A spindle drive in an exoskeleton's joint must swing as it pushes. This part hangs it between two side plates.

Datum: the drive's axis, crossed at a right angle by the swing axis.

- It holds the gearhead's smooth steel case, 32 mm in diameter, which may not be drilled. The motor's 40 mm front face lies 7 mm from the swing axis.
- On the swing axis, each plate has a dry bush of 6 mm bore, 4 mm long. The bushes' flanges face each other 43 mm apart.
- Thrust 980 N along the drive, both ways; swing up to 18°.
- Room round the swing axis: 24 mm toward the joint, 30 mm away from it.
- The drive must come out for service, and its place along the case is set at assembly.
- 12 a year, dry rooms.

The case can't be drilled, so friction has to hold it: a slit collar, milled from 7075-T6, with a 32 mm bore and one M4 clamp screw. At 5 kN in the screw and a friction of 0.11, the grip is 2π × 5 × 0.11 = 3.5 kN against a thrust of 980 N.

The collar is 14 mm high, so one face lies against the motor while the trunnions stay in its middle. Its outside is 44 mm round, with two flats 42.8 mm apart that leave 0.1 mm to each bush flange.

The trunnions are 6 mm dowels pressed into 5.98 mm holes. The wall there is 5.4 mm, and a pin set 5 mm deep stays clear of the gearhead.

The screw's lug points away from the joint, where there is room, and ends 25.5 mm from the axis. The slit is 4.5 mm wide. The screw's head sits in a counterbore, so nothing stands out sideways.

CAD program (CadQuery, mm):

```python
"""Drive ring. A slit collar round the gearhead, with a trunnion pin at each side."""

import cadquery as cq

CLEAR = {3: 3.4, 4: 4.5, 5: 5.5, 6: 6.6}
LEAD_IN = 0.3
PRESS = 0.02  # how much smaller the seat of a bearing or dowel is
LEVER_IN, LEVER_T = 12.5, 4
LINK_GAP = 0.5
CHEEK_T = 5
LEVER_OUT = LEVER_IN + LEVER_T
CHEEK_IN = LEVER_OUT + LINK_GAP
CHEEK_OUT = CHEEK_IN + CHEEK_T
PLATE_IN = CHEEK_OUT + LINK_GAP
PIN_D = 6
BUSH_WALL = 1
SIDE_PLAY = 0.1
GEAR_D = 32
RING_H, RING_R, RING_LUG_W, RING_LUG_TOP, RING_SLIT, RING_ROOT = 14, 22, 22, 25.5, 4.5, 3.1
RING_HALF = PLATE_IN - BUSH_WALL - SIDE_PLAY
RING_SCREW_Y, RING_SCREW_SEAT, RING_COUNTERBORE = 20.7, 7, 7.5


def through(diameter, y=0):
    return cq.Workplane("YZ").center(y, 0).circle(diameter / 2).extrude(200, both=True)


def reamed(body, diameter):
    """A through hole with a lead-in at the place where it starts."""
    return body.faces(">Z").workplane(origin=(0, 0, 0)).cskHole(diameter, diameter + 2 * LEAD_IN, 90)


lug = cq.Workplane("XY").box(RING_LUG_W, RING_LUG_TOP, RING_H, centered=(True, False, True))
ring = (
    cq.Workplane("XY")
    .circle(RING_R)
    .extrude(RING_H / 2, both=True)
    .intersect(cq.Workplane("XY").box(2 * RING_HALF, 4 * RING_R, RING_H))
    .union(lug)
    .edges("|Z")
    .filter(lambda e: abs(abs(e.Center().x) - RING_LUG_W / 2) < 1e-4)
    .fillet(RING_ROOT)
)
ring = reamed(ring, GEAR_D)
ring = ring.cut(cq.Workplane("XY").box(RING_SLIT, 2 * RING_LUG_TOP, RING_H, centered=(True, False, True)))

screw = cq.Workplane("YZ", origin=(0, RING_SCREW_Y, 0))
ring = (
    ring.cut(through(PIN_D - PRESS))
    .cut(through(4, RING_SCREW_Y))
    .cut(screw.circle(CLEAR[4] / 2).extrude(RING_R))
    .cut(screw.workplane(offset=RING_SCREW_SEAT).circle(RING_COUNTERBORE / 2).extrude(RING_R))
)

result = ring
```
